This pin is the pivot on which a crane-hung glass lifter tilts through 90°, a few dozen times a shift, indoors; 300 are needed a year. Measured from its middle, two bronze bushes of 25 mm bore turn on it from 4.5 to 29.5 mm out on each side, and two 10 mm steel cheeks with reamed 25 mm holes carry it from 30 to 40 mm out. A 4 mm retaining washer with an 11 mm hole goes on each end under an M10 x 25 screw and must not squeeze the cheeks, while the worst load, from the pane, the latch and an operator's pull together, is 19 kN across the pin.

The 19 kN passes from bushes to cheeks over a short step: half of it, times the 18 mm between their centres, gives 171 N m. On a 25 mm pin that is 111 MPa, low for 42CrMo4. The bushes see 19,000 / (2 x 25 x 25) = 15 MPa.

The form is one plain cylinder, so it can be cut from bright bar, faced and tapped at each end, and ground centreless to 24.95 mm. That leaves 0.05 mm of play in the bores. Zinc keeps rust away.

The length is 81.6 mm, 0.8 mm beyond each cheek. The washers therefore seat on the pin's ends and leave the cheeks free. Each M10 thread is 24 mm deep; the screw uses 21 mm of it. The holes reach just into the most bent length, but take under 3% off its strength. A 1 mm chamfer leads the pin through the bushes.

The model, in CadQuery:

```python
"""Tilt pin."""

import cadquery as cq

LEAD_IN = 0.5
PITCH = {3: 0.5, 4: 0.7, 5: 0.8, 6: 1, 8: 1.25, 10: 1.5, 16: 2}  # ISO metric coarse
TUBE = 60
CHEEK_T = 10
CHEEK_OUT = TUBE / 2 + CHEEK_T
SHAFT_FLOAT = 0.8
TILT_PIN_D = 24.95
TILT_PIN_TAP = 24
TILT_PIN_END = CHEEK_OUT + SHAFT_FLOAT  # the washers seat on the pin, and leave the cheeks unsqueezed


def tapped(part, size, depth, face):
    """Blind tapped holes, drilled three pitches deeper than their thread."""
    return (
        part.faces(face)
        .workplane()
        .cboreHole(size - PITCH[size], size, depth, depth + 3 * PITCH[size])
    )


part = (
    cq.Workplane("XY")
    .circle(TILT_PIN_D / 2)
    .extrude(TILT_PIN_END, both=True)
    .edges("%CIRCLE")
    .chamfer(2 * LEAD_IN)
)
for end in (">Z", "<Z"):
    part = tapped(part, 10, TILT_PIN_TAP, end)

result = part
```
